One pin is wanted for two places in a toy's castor, so that the line stocks a single part: 400,000 a year. Depths run from the underside of its head, in mm.

- As the wheel's axle: a fork cheek from 0 to 1.0 with a 1.55 hole, a free-running wheel with a 1.6 bore between 1.0 and 4.6, and a second cheek from 4.6 to 5.6 with a 1.08 hole. The cheeks must not be squeezed together.
- As the swivel: a plastic cover from 0.2 to 3.1 with a 1.55 bore, then the fork's crown from 3.1 to 5.4, with a hole of 1.48 that narrows to 1.08 at 4.6.
- The fork is acetal. The pin must stay put in it and leave wheel and cover free.
- Room for the head: 2.8 across, 0.7 high.
- Load about 0.11 N, with floor dust. It is seen from outside and should not shine.

A headed pin in this number is cold-headed from C10C wire, in two dies. The tip loses 46% of the wire's section, and wire that stands free for heading bears only about 30% before it bulges. So the first die holds the wire all round and extrudes the tip, and the second forms the head and squares the shoulder.

The body is 1.5 mm across, which runs freely in the 1.55 and 1.6 mm bores. The last 1 mm is reduced to 1.1 mm and knurled, and only that part is pressed into the second cheek. Between them is a shoulder at 4.6 mm. In the wheel's place it stops on the cheek's inner face, so the press cannot close the fork on the wheel. In the swivel's place it stops on the step in the crown and leaves the cover its 0.2 mm of play.

The head is 2.4 mm across and 0.5 high, inside the room given. The tip has a 0.15 mm chamfer to find its hole. Tumbling takes off burrs, and blackening takes off the shine.

The model, in CadQuery:

```python
"""Castor pin. The knurl on its tip is drawn plain."""

import cadquery as cq

END_PLAY = 0.2  # beside what turns
FRONT_LENGTH = 3.2
CHEEK = 1
FORK_GAP = FRONT_LENGTH + 2 * END_PLAY
FORK_WIDTH = FORK_GAP + 2 * CHEEK
RIVET_D = 1.5
RIVET_TIP_D = 1.1
RIVET_HEAD_D = 2.4
RIVET_HEAD = 0.5
RIVET_SHOULDER = FORK_WIDTH - CHEEK
RIVET_CHAMFER = 0.15

# The head bears on z = 0, and the shank points down.
result = (
    cq.Workplane("XY")
    .circle(RIVET_HEAD_D / 2)
    .extrude(RIVET_HEAD)
    .union(cq.Workplane("XY").circle(RIVET_D / 2).extrude(-RIVET_SHOULDER))
    .union(
        cq.Workplane("XY", origin=(0, 0, -RIVET_SHOULDER))
        .circle(RIVET_TIP_D / 2)
        .extrude(-CHEEK)
        .faces("<Z")
        .chamfer(RIVET_CHAMFER)
    )
)
```
